Design the piston of a double-acting air cylinder with a 16 mm bore, for 2 to 6 bar. The datum is the piston's rear face.

- Thrust 121 N forward, 104 N back, at up to 500 mm/s.
- The smooth barrel begins 2 mm ahead of the datum when the piston is fully back. Seal and guide must stay inside it.
- Bought seal 16 x 11 x 1.4 mm; bought split guide band 16 x 14 x 2.9 mm.
- Rod: an M4 stud enters 6 mm from the front. No air may leak along it.
- A rubber washer, 11 x 5.3 x 2 mm, must stay on the rear face. Behind it, the end cap has a pocket 7.5 mm across and 10 mm deep.
- Low moving mass.
- 3,000 a year.

Low mass and round features lead to turned 6061. The body is 15.8 mm across, so the PTFE band, not the aluminium, touches the bore.

The band groove is centred 3.7 mm from the rear face. The band's rear edge is then at 2.25 mm, just inside the smooth barrel. The seal groove follows at 7.5 mm, with an 11 mm root and 1.7 mm width. Without its peg, the piston is 10 mm long.

The M4 thread is 7.2 mm deep for the 6 mm of stud. Its hole is blind, so no air can pass along the thread.

The rubber washer snaps over a peg at the rear: a 5.5 mm neck, 2 mm long, behind a 7 mm head. A 1 mm chamfer on the head spreads the rubber. The head stands 1.5 mm beyond the washer and runs into the end cap's pocket with 0.25 mm clearance all round.

The model, in CadQuery:

```python
"""Piston."""

from math import radians, tan
import cadquery as cq

PITCH = {3: 0.5, 4: 0.7, 5: 0.8, 6: 1.0}
DRILL_POINT = 140
MOUTH = 0.3  # chamfer at tapped and reamed mouths
EDGE = 0.3  # broken edge
BORE = 16
PISTON_D, PISTON_L = 15.8, 10
BAND_ROOT = 14
BAND_GROOVE = 3
BAND_AT = 3.7
SEAL_ROOT = 11
SEAL_GROOVE = 1.7
SEAL_AT = 7.5
BUMPER_T = 2
PEG_D, PEG_HEAD_D, PEG_HEAD_H, PEG_LEAD = 5.5, 7, 1.5, 1  # the rear bumper snaps in behind the head
STUD_M = 4
STUD_TAP = 7.2


def tap_drill(m):
    return round(m - PITCH[m], 1)


def drill_depth(m, depth):
    """A blind hole is drilled three pitches deeper than its thread."""
    return depth + 3 * PITCH[m]


def drill_tip(d):
    return d / 2 / tan(radians(DRILL_POINT / 2))


def turned(*corners):
    """A round piece about z, from the corners (radius, z) of half its section."""
    return cq.Workplane("XZ").polyline(corners).close().revolve(360, (0, 0, 0), (0, 1, 0))


def groove(root, width, middle):
    """The room of an outside groove."""
    low, high = middle - width / 2, middle + width / 2
    return turned((root / 2, low), (BORE, low), (BORE, high), (root / 2, high))


def blind_thread(m, depth):
    """The room of a tapped blind hole, from z = 0 down."""
    core, floor = tap_drill(m), -drill_depth(m, depth)
    return turned((0, 0), (0, floor - drill_tip(core)), (core / 2, floor), (core / 2, -depth),
                  (m / 2, -depth), (m / 2, -MOUTH), (m / 2 + MOUTH, 0))


stud_hole = blind_thread(STUD_M, STUD_TAP)
piston = (
    cq.Workplane("XY")
    .circle(PISTON_D / 2)
    .extrude(PISTON_L)
    .edges("%CIRCLE")
    .chamfer(EDGE)
    # Headed peg for the rear bumper
    .faces("<Z")
    .workplane()
    .circle(PEG_HEAD_D / 2)
    .extrude(BUMPER_T + PEG_HEAD_H)
    .faces("<Z")
    .edges()
    .chamfer(PEG_LEAD)
    .cut(groove(PEG_D, BUMPER_T, -BUMPER_T / 2))
    .cut(groove(BAND_ROOT, BAND_GROOVE, BAND_AT))
    .cut(groove(SEAL_ROOT, SEAL_GROOVE, SEAL_AT))
    # The hole is blind, so no air passes along the thread.
    .cut(stud_hole.translate((0, 0, PISTON_L)))
)

result = piston
```
